- Covers a mower's blade from above and at the sides. Grass must still reach the blade from the sides, and air the motor's cup.
- Datum: the blade's axis, y rearward, z up from the ground.
- Blade guard: 270 across, its top up to z 118. In it the blade, 250 across and 2 thick, runs with its underside at z 30 to 75; the guard's comb stands all round the blade and reaches 3 mm below it.
- Frame above: flat underside at z 144; a spine 155 wide at z 188, and in front, from about y −105 forward, a crossbar to x ±194, with a radius of 72 in the corners between them. Their sides lean in by 1° on the way down. Screws, 4.2, go up into it at (±58, 60), (±56, −38), (±30, −100).
- The frame's sump, x ±42, y 72 to 114, reaches down to z 122, and its sockets for two rods, 18 across at (±27, 60), to z 126.
- Screws of the frame's cover at (±94, −102), (±60, −15) and (±58, 96) are driven from below, through the deck.
- Motor cup, 66 across, slides through the middle; a rubber disc 92 × 1.5 round it is trapped under the frame.
- Front wheels turn about (±151, −141), sweeping 66 mm up to z 128. Swivel housings there are 72 across.
- Rear tyres: from y 48 back, beyond x ±152.
- Stones, knocks, wet grass.

Stones and knocks ask for a tough plastic that gives, so the deck is moulded in PP with 3 mm walls.

A trough takes the frame, with 1.6 mm of room at its sides, and its floor is screwed flat against the frame's underside. Beside the spine the deck rises into a dome, and wings reach out over the blade's sides.

The floor is open where the sump, the rods' sockets and the cup pass, and six holes of 11 mm let the driver through to the cover's screws. Its front edge ends just behind the swivel housings. A shallow recess, 1.2 mm deep, pinches the 1.5 mm rubber disc against the frame.

The skirt comes down to z 78 only along the wings' sides. That is 1 mm above the blade at its highest and 46 mm at its lowest, so the skirt doesn't cover the blade at the sides: the guard's comb does, and the mower must not run without it. Nor does the deck cover the whole blade from above: the blade's circle reaches about 5 mm past the deck's front edge and 14 mm past its rear one, and there it is the guard's disc that covers it. In front the skirt is cut away up to the floor's underside at z 141, and at the outer corners to about z 129, just above the turning wheel units. Three arches on each side, 18 to 24 mm wide, let standing grass through and leave a comb between them.

Rows of small holes in dome and wings let air in. All of them run upright, so plain pins in the mould form them without slides.

The part in build123d (millimetres):

```python
"""Deck. The origin lies on the ground under the rear axle, so the blade's axis stands at y = -200; y runs to the rear, z up."""

import math
from functools import cache
from build123d import *

WALL = 3
DRAFT = 1  # walls that look upright lean by this
SLIM_DRAFT = 0.6  # ribs, pins and deep cores
CLEAR = {2.9: 3.3, 3: 3.4, 3.5: 4, 4: 4.5, 4.2: 4.7, 5: 5.5}
SPINE_X = 77.5
FRAME_REAR = -86
WING = [(194, -372, 38), (194, -306, 33), (SPINE_X, -303, 72), (SPINE_X, FRAME_REAR, 24)]
FRAME_Z = (144, 188)
SUMP_X = 42
COVER_SCREWS = [(82, -368, 208), (94, -302, 216), (60, -215, 218), (58, -104, 218)]
BLADE_Y = -200
DECK_Z, SKIRT_Z, DOME_R, DOME_Z = 157, 78, 133, 191
DECK_HALF = [(60, -321, 30), (181, -297, 6), (195, -283, 10), (203.5, -219, 290), (195, -161, 6), (143, -152, 14), (112, -100, 90), (72, -88, 10)]
DOME_RINGS = [(131, 6.4), (122, 6.4), (113.5, 6), (105.5, 5.6), (98, 5.2), (91, 4.8), (84.5, 4.4)]
DOME_STEP = 5
WING_CENTRE, WING_PITCH = (-88, -219), 7.8
WING_ROWS = [(279.5, -11, 13), (272.5, -12.4, 12), (265.5, -13.9, 11), (258.5, -15.3, 10), (251.5, -16.8, 9)]  # radius, first angle, holes
ARCHES = [(-255, 24), (-221, 24), (-190, 18)]
DECK_SCREWS = [(58, -140), (56, -238), (30, -300)]
WELL_R = 35.3
ROD_Y = -140
SWIVEL_X = 151
SWIVEL_Y = -341
SWIVEL_R = 35.5
SIDEWAYS = Plane.YZ  # x is the product's y, y the height, z points to the left


def polar(r, angle):
    return r * math.cos(math.radians(angle)), r * math.sin(math.radians(angle))


def slope(angle):
    return math.tan(math.radians(angle))


def paired(points):
    """Each point and its twin on the other side."""
    return [(side * p[0], *p[1:]) for p in points for side in (1, -1)]


def both(half):
    """A whole outline from the corners of its left half."""
    return [*half, *[(-c[0], *c[1:]) for c in reversed(half) if c[0]]]


def oblong(x0, x1, y0, y1, r=0):
    return [(x1, y0, r), (x1, y1, r), (x0, y1, r), (x0, y0, r)]


def outline(corners, inset=0, z=0):
    """A closed wire through corners (x, y) or (x, y, radius), its sides moved in by inset."""
    points = [Vector(c[0], c[1], z) for c in corners]
    hand = math.copysign(1, sum(a.cross(b).Z for a, b in zip(points, points[1:] + points[:1])))
    turns = []
    for k, (corner, point) in enumerate(zip(corners, points)):
        a, b = (point - points[k - 1]).normalized(), (points[(k + 1) % len(points)] - point).normalized()
        point += Vector(-a.Y - b.Y, a.X + b.X) * (hand * inset / (1 + a.dot(b)))
        angle = math.atan2(a.cross(b).Z, a.dot(b))
        if len(corner) < 3 or not corner[2]:
            turns.append([point])
            continue
        r = max(corner[2] - inset * hand * math.copysign(1, angle), 0.4)
        reach = r * math.tan(abs(angle) / 2)
        turns.append([point - a * reach, point + (b - a).normalized() * r * (1 / math.cos(angle / 2) - 1), point + b * reach])
    edges = []
    for turn, following in zip(turns, turns[1:] + turns[:1]):
        if len(turn) == 3:
            edges.append(Edge.make_three_point_arc(*turn))
        edges.append(Edge.make_line(turn[-1], following[0]))
    return Wire(edges)


def prism(corners, z0, z1, draft=0, inset=0, at=Plane.XY):
    """The outline raised from z0 to z1, narrowing by the draft as it goes."""
    if draft and all(len(c) > 2 and c[2] for c in corners):
        return at * Solid.make_loft([outline(corners, inset, z0), outline(corners, inset + abs(z1 - z0) * slope(draft), z1)], ruled=True)
    solid = Solid.extrude(Face(outline(corners, inset, z0)), (0, 0, z1 - z0))
    if draft:
        solid = solid.draft([f for f in solid.faces() if abs(f.normal_at().Z) < 0.5], Plane((0, 0, z0), z_dir=(0, 0, z1 - z0)), draft)
    return at * solid


def spun(corners, inset=0, angle=360):
    """A section (r, z) turned about z."""
    return Solid.revolve(Plane.XZ * Face(outline(corners, inset)), angle, Axis.Z)


def peg(d, xy, root, tip, draft=0, at=Plane.XY):
    """A round boss or hole of diameter d at its tip, which widens by the draft toward its root."""
    base, length = Plane((xy[0], xy[1], root), x_dir=(1, 0, 0), z_dir=(0, 0, tip - root)), abs(tip - root)
    return at * (Solid.make_cone(d / 2 + length * slope(draft), d / 2, length, base) if draft else Solid.make_cylinder(d / 2, length, base))


SWIVELS = [Pos(SWIVEL_X, SWIVEL_Y), Pos(-SWIVEL_X, SWIVEL_Y) * Rot(Z=180)]


def at_swivels(points):
    return [tuple((place * Pos(*xy)).position)[:2] for place in SWIVELS for xy in points]


DECK_PLAN = both(DECK_HALF)
WIPER_D, WIPER_T = 92, 1.5
TROUGH_Z = FRAME_Z[0]


@cache
def deck_form(inset):
    """Wings and dome, less the trough in which the frame lies."""
    with BuildPart() as form:
        add(prism(DECK_PLAN, SKIRT_Z, DECK_Z - inset, DRAFT, inset - 0.5))
        fillet(form.edges().group_by(Axis.Z)[-1], 3.4 - inset)
        dome = spun([(0, 100), (DOME_R + 12, 100), (DOME_R + 12, DECK_Z - 0.5), (DOME_R + 1.5, DECK_Z + 0.5, 5), (DOME_R - 3, DOME_Z - 5, 9), (70, DOME_Z + 1), (0, DOME_Z + 1)], inset)
        add(Pos(0, BLADE_Y) * dome & prism(DECK_PLAN, 150, 200, DRAFT, inset + 1.2))
        add(prism(both([*WING[:-1], (SPINE_X, -60)]), TROUGH_Z - inset, 200, -DRAFT, -0.8 - inset), mode=Mode.SUBTRACT)
    return form.part


def deck_reliefs():
    """What is cut from below: the arches of the comb, and the skirt everywhere but at the wings' sides."""
    low = SKIRT_Z - 1
    arches = [prism([(y - w / 2 - 1, low), (y + w / 2 + 1, low), (y + w / 2 - 1, 107, w / 2 - 2), (y - w / 2 + 1, 107, w / 2 - 2)], side * 188, side * 210, at=SIDEWAYS) for y, w in ARCHES for side in (1, -1)]
    corners = [prism([(-330, low), (-279, low), (-281, 128, 8), (-330, 130)], side * 172, side * 210, at=SIDEWAYS) for side in (1, -1)]
    return [*arches, *corners, prism(both([(176, -340), (184, -284), (184, -172), (178, -140), (178, -70)]), low, TROUGH_Z - WALL, 3)]


def deck_holes():
    holes = []
    for r, d in DOME_RINGS:
        for k in range(-12, 13):
            x, y = polar(r, k * DOME_STEP)
            if x - d / 2 > SPINE_X + 4.5 and math.dist((x, BLADE_Y + y), (149.5, -232)) < 67.5 - d / 2 + 99 * (y > -32) and y < 94:
                holes += [peg(d - 0.6, xy, 200, DECK_Z + 6, SLIM_DRAFT) for xy in paired([(x, BLADE_Y + y)])]
    for r, first, count in WING_ROWS:
        for k in range(count):
            x, y = polar(r, first + math.degrees(k * WING_PITCH / r))
            holes += [peg(min(5.4, 3 + 0.4 * (count - 1 - k)), xy, DECK_Z + 1, DECK_Z - WALL - 1) for xy in paired([(WING_CENTRE[0] + x, WING_CENTRE[1] + y)])]
    return holes


@cache
def make_deck():
    low = TROUGH_Z - WALL
    with BuildPart() as deck:
        add(deck_form(0))
        add(deck_form(WALL), mode=Mode.SUBTRACT)
        add(deck_reliefs(), mode=Mode.SUBTRACT)
        add([peg(WIPER_D + 0.5, (0, BLADE_Y), TROUGH_Z, TROUGH_Z - WIPER_T + 0.3), prism(oblong(-SUMP_X - 1, SUMP_X + 1, ROD_Y - 10, -70, 6), low, TROUGH_Z),
             *[peg(CLEAR[4.2], xy, low, TROUGH_Z) for xy in paired(DECK_SCREWS)], *[peg(11, xy, low, TROUGH_Z) for xy in paired(COVER_SCREWS[1:])],  # for the driver
             *[peg(2 * SWIVEL_R + 3, xy, low, TROUGH_Z) for xy in at_swivels([(0, 0)])]], mode=Mode.SUBTRACT)
        add([peg(2 * WELL_R + 3, (0, BLADE_Y), low, TROUGH_Z), *deck_holes()], mode=Mode.SUBTRACT, clean=False)
    return deck.part


result = make_deck()
```
